In a toy's drive gearbox this gear takes power from a 10-tooth pinion and passes it to a 32-tooth wheel, at 3:1 and then 8:3. Both neighbours are PA6, module 0.5, 20°, with profile shifts of +0.3 and −0.3; their axes are 10 and 10.95 mm away. It turns on a fixed 2 mm steel pin. Above its seat, the 32-tooth wheel's teeth lie from 0.2 to 3.2 mm, with a hub about 5 mm across over them, the pinion's from 3.3 to 6.8 mm, and a stop waits at 6.6 mm. It runs at about 780 rpm in grease and sees 19 mN m when the motor stalls; 100,000 are needed a year.

The two ratios fix 30 and 12 teeth, and I mould both rings in one piece, so no joint has to carry the torque. Acetal runs well against the PA6 neighbours and on the steel pin, with a plain 2.1 mm bore.

The small ring has a shift of +0.3, which 12 teeth need to avoid undercut: (17 − 12) / 17 = 0.29. The large one has −0.3 to match its pinion. At stall the small teeth carry 19 mN m / 3 mm = 6.3 N.

The 12-tooth ring is 3.8 mm long, longer than its mate's face, so the large ring passes 0.6 mm above the 32-tooth wheel. The large ring is 2.5 mm wide, and the whole gear is 6.3 mm high, which leaves 0.3 mm under the stop. A recess in its upper face evens out the wall between hub and rim, and the gate sits on the hub.

The model, in CadQuery:

```python
"""Middle gear."""

import math
import cadquery as cq

RUN_D = 2.1
MODULE = 0.5
SHIFT = 0.3
BACKLASH = 0.1
MIDDLE_N = 30
MIDDLE_PINION_N = 12
MIDDLE_PINION_L = 3.8
MIDDLE_FACE = 2.5


def lean(height, draft):
    return abs(height) * math.tan(math.radians(draft))


def polar(r, angle):
    return r * math.cos(math.radians(angle)), r * math.sin(math.radians(angle))


def spur(teeth, shift, z=0, module=MODULE, addendum=0.9):
    """Involute teeth of 20 degrees, the first along +x."""
    pitch, pressure = module * teeth / 2, math.radians(20)
    base, root, tip = pitch * math.cos(pressure), pitch + module * (shift - 1.25), pitch + module * (shift + addendum)
    involute = lambda a: math.tan(a) - a
    thickness = module * (math.pi / 2 + 2 * shift * math.tan(pressure)) - BACKLASH / 2
    half = lambda r: math.degrees(thickness / (2 * pitch) + involute(pressure) - involute(math.acos(min(base / r, 1))))
    start = max(base, root + 0.1)
    middle = start + 0.4 * (tip - start)
    outline = cq.Workplane("XY", origin=(0, 0, z)).moveTo(*polar(root, -half(start)))
    for k in range(teeth):
        a, b = k * 360 / teeth, (k + 1) * 360 / teeth
        outline = (
            outline.lineTo(*polar(start, a - half(start)))
            .threePointArc(polar(middle, a - half(middle)), polar(tip, a - half(tip)))
            .lineTo(*polar(tip, a + half(tip)))
            .threePointArc(polar(middle, a + half(middle)), polar(start, a + half(start)))
            .lineTo(*polar(root, a + half(start)))
            .threePointArc(polar(root - 0.03, (a + b) / 2), polar(root, b - half(start)))
        )
    return outline.close()


top = MIDDLE_PINION_L + MIDDLE_FACE
floor = MIDDLE_PINION_L + 1.5

# recess in the top face, around the hub
recess = (
    cq.Workplane("XZ")
    .polyline([(5 / 2, floor), (11 / 2, floor), (11 / 2 + lean(top - floor, 3), top), (5 / 2, top)])
    .close()
    .revolve(360, (0, 0, 0), (0, 1, 0))
)

gear = (
    spur(MIDDLE_PINION_N, SHIFT)
    .extrude(MIDDLE_PINION_L)
    .union(spur(MIDDLE_N, -SHIFT, MIDDLE_PINION_L).extrude(MIDDLE_FACE))
    .cut(recess)
    .faces("<Z")
    .workplane(origin=(0, 0, 0))
    .cskHole(RUN_D, RUN_D + 2 * 0.2, 90)
)

result = gear
```
